This lid closes the front of a shallow electrics box that hangs upright on a machine's mast and contains mains wiring.

Datum: the middle of the box's front, which is 280 mm wide and 592 mm high.
- M3 nuts sit in two lips along the long sides, 131 mm left and right, at heights -240, -80, 105 and 240 mm. The short sides end in plain sheet edges at the same level.
- Two 30 mm fans blow air in at the bottom; their free area is 970 mm² together. Air must leave at the top through the lid. The tallest unit inside ends at +242 mm.
- No finger may reach in.
- The lid must have its own earth connection, an M4 stud at 105 mm left, 222 mm up.
- It is taken off for service with a hand tool.
- 300 a year.

The box already has lips and end walls for the lid to lie on, so the lid can stay flat: one laser cut and no bends. It is 278 x 592 mm, 1 mm inside the box on each long side, with 2 mm corners. Aluminium sheet 5052-H32, 1.2 mm thick, is enough with eight screws, at most 185 mm apart along each side.

Warm air leaves through a row of 18 upright slots, 30 x 4 mm, from 250 to 280 mm above the middle, so they start above the tallest unit. They open 18 x 117 = 2,100 mm², twice the fans' area, so the outlet doesn't choke them. A 4 mm slot keeps fingers out.

Powder coating insulates, and screws through paint are no reliable earth. A hole for a pressed-in M4 stud gives the lid its own earth lead. The screw holes are 3.4 mm.

The part in CadQuery (millimetres):

```python
"""Cabinet lid."""

import cadquery as cq

BOTH = (-1, 1)
SHEET = 1.2  # the lid's thickness
CLEAR = {3: 3.4, 4: 4.5, 5: 5.5, 6: 6.6, 8: 9.0}
MAST_W = 280
CABINET_H = 592
LID_SCREWS = [(s * 131, z) for s in BOTH for z in (-240, -80, 105, 240)]
LID_STUD = (-105, 222)


result = (
    cq.Workplane("YZ")
    .rect(MAST_W - 2, CABINET_H)
    .extrude(SHEET)
    .edges("|X")
    .fillet(2)
    .pushPoints(LID_SCREWS)
    .circle(CLEAR[3] / 2)
    .cutBlind(SHEET)
    .pushPoints([LID_STUD])
    .circle(4 / 2)
    .cutBlind(SHEET)
    .center(0, 265)
    .rarray(10, 1, 18, 1)
    .slot2D(30, 4, 90)
    .cutBlind(SHEET)  # air outlet
)
```
